- Lines the wiring chamber of a 400 V actuator, keeps live terminals off the steel tube, and acts as the spacer between front cap and motor shield.
- Datum: the cap's rear face. The shield's rim starts at 42.5.
- Tube bore: 75 mm.
- At the datum a 72 x 1.5 O-ring must be pressed against both the cap's face and the tube's bore.
- Terminals inside reach 67.5 mm diameter, from 20 onward. The plate that carries them is 70.2 across and starts at 38.
- An M12 cable gland enters radially at 17. Opposite it, at 14.5, an M3 earth screw sits directly on the tube; its lug reaches 5.9 mm from the screw's axis.
- The shield has a tab 3.7 wide and 2 high, in line with the gland, to set the angle.
- Load: the cap's tightening, lengthwise.
- Yearly need: 1,500.

PA6 insulates and takes the clamping. A moulding would need draft: 1 degree over 42.5 mm is 0.74 mm, a third of the wall, and the radial holes would need slides. At 1,500 a year I turn it from tube instead.

The outside is 74.8 for the 75 bore, and the bore is 70.4 to slip over the terminals' plate. That leaves a 2.2 mm wall and more than 1.4 mm of air to the terminals. A lip of 69 mm at the front widens the face that meets the cap.

The front outer corner has a 1.95 mm bevel. With cap and tube it forms a triangle with legs of 2.05, whose inscribed circle is 1.2 mm, so the 1.5 mm O-ring is squeezed by 20%.

Two 12.5 mm holes clear the gland's thread and the earth lug. A notch 4 wide and 2.5 deep drops over the shield's tab, so the holes can only line up one way.

The model, in CadQuery:

```python
"""Liner. Its origin lies in the cap's rear face; stations (_AT) count from the tube's front end, 11 mm ahead of that face."""

import cadquery as cq

GLAND_AT = 28
EARTH_AT = 25.5
EARTH_ANGLE = 270
FRONT_CAP_AT, FRONT_CAP_L = -4, 15
LINER_AT = FRONT_CAP_AT + FRONT_CAP_L
LINER_D, LINER_BORE, LINER_L = 74.8, 70.4, 42.5
LINER_LIP_D, LINER_LIP_L, LINER_BEVEL = 69, 3, 1.95  # the bevel presses an O-ring into the corner between cap and tube
LINER_HOLE_D, NOTCH_W, NOTCH_DEPTH = 12.5, 4, 2.5  # the motor shield's tab clocks the liner
LINER_HOLES = [(GLAND_AT, 90), (EARTH_AT, EARTH_ANGLE)]
LINER_OUTSIDE = [
    (LINER_D / 2 - LINER_BEVEL, 0),
    (LINER_D / 2, LINER_BEVEL),
    (LINER_D / 2, LINER_L - 0.3),
    (LINER_D / 2 - 0.3, LINER_L),
]
LINER_INSIDE = [
    (LINER_LIP_D / 2 + 0.2, 0),
    (LINER_LIP_D / 2, 0.2),
    (LINER_LIP_D / 2, LINER_LIP_L - 1),
    (LINER_BORE / 2, LINER_LIP_L),
    (LINER_BORE / 2, LINER_L - 0.3),
    (LINER_BORE / 2 + 0.3, LINER_L),
]

liner = (
    cq.Workplane("XZ")
    .polyline(LINER_OUTSIDE + LINER_INSIDE[::-1])
    .close()
    .revolve(360, (0, 0), (0, 1))
)

for station, angle in LINER_HOLES:
    hole = (
        cq.Workplane("YZ", origin=(0, 0, station - LINER_AT))
        .circle(LINER_HOLE_D / 2)
        .extrude(LINER_D)
        .rotate((0, 0, 0), (0, 0, 1), angle)
    )
    liner = liner.cut(hole)

notch = cq.Workplane("XY", origin=(0, LINER_D / 2, LINER_L - NOTCH_DEPTH)).box(
    NOTCH_W, LINER_D / 4, NOTCH_DEPTH, centered=(True, True, False)
)

result = liner.cut(notch)
```
